- Job: turns with a broom, carries its hood, and sets its angle: straight, 7.5 or 15 degrees to each side.
- Datum: the swing axis with the broom straight; x left, y rear.
- Column: 50 mm journal above a 54 mm shoulder, on which the plate rests. A bush's flange faces it 6.45 mm above the shoulder.
- Locking rod: 9.5 mm, fixed at radius 155 mm, 200 degrees round from +x; up to 4,700 N sideways.
- Stop pin: 10 mm, fixed at radius 128 mm, 180 degrees; it must end the swing at 15 degrees.
- The hood below hangs on M6 screws at (±62, -50) and at x = -155, -45 and 65 on y = 80.
- A hand lever's foot stands at x = 14 to 19, y = -105 to -80.
- Grit and salt; 12 a year.

Everything this plate does is a hole in the right place, so it is laser-cut S235, welded to the column's shoulder. At 6.35 mm it leaves 0.1 mm under the bush's flange. The rod bears on it with 4,700 / (9.5 × 6.35) = 78 MPa.

Five 10 mm holes lie at radius 155, 7.5 degrees apart, with 10 mm of metal between them. A curved slot, 10.6 mm wide and 15 degrees to each side, runs round the stop pin and ends the swing, so the rod needn't.

The plate is thick enough to be tapped, and its five M6 threads take the hood's screws without loose nuts above. The outline only reaches round these points: wide on the right for the lock, narrow on the left. A 56 × 84 mm window in the idle area between column and slot saves weight.

The part in build123d (millimetres):

```python
"""Slew plate."""

import math
from build123d import *

T6 = 6.35
SLEW_STEP = 7.5
SLEW_MAX = 15
HOOD_REAR = 95
BRACE_X, BRACE_YS = 62, (-50, -187)
HOOD_SCREWS, BRACE_SCREWS = ([(side * BRACE_X, y) for side in (1, -1)] for y in BRACE_YS)
HOOD_BEAM_Y = 80
HOOD_BEAM_XS = (-155, -45, 65)
LEVER_AT = (6, -97)
INDEX_R = 155
INDEX_AT = 200
LATCH_HOLE = 10
STOP_R, STOP_D = 128, 10
COLUMN_JOURNAL = 50


def polar(radius, degrees):
    return radius * math.cos(math.radians(degrees)), radius * math.sin(math.radians(degrees))


INDEX_HOLES = [polar(INDEX_R, INDEX_AT + SLEW_STEP * k) for k in range(-2, 3)]

with BuildPart() as part:
    with BuildSketch() as outline:
        Polygon((-175, HOOD_REAR - 2), (-175, -50), (-135, -104), (-22, LEVER_AT[1] - 15), (32, LEVER_AT[1] - 15), (80, -62), (80, HOOD_REAR - 2), align=None)
        fillet(outline.vertices(), 6)
        Circle((COLUMN_JOURNAL + 0.2) / 2, mode=Mode.SUBTRACT)
        with Locations(*INDEX_HOLES):
            Circle(LATCH_HOLE / 2, mode=Mode.SUBTRACT)
        SlotArc(Edge.make_circle(STOP_R, Plane.XY, 180 - SLEW_MAX, 180 + SLEW_MAX), STOP_D + 0.6, mode=Mode.SUBTRACT)  # ends the slew
        with Locations(*HOOD_SCREWS, *[(x, HOOD_BEAM_Y) for x in HOOD_BEAM_XS]):
            Circle(3, mode=Mode.SUBTRACT)
        with Locations((-80, 18)):  # lightens it
            RectangleRounded(56, 84, 12, mode=Mode.SUBTRACT)
    extrude(amount=T6)

result = part.part
```
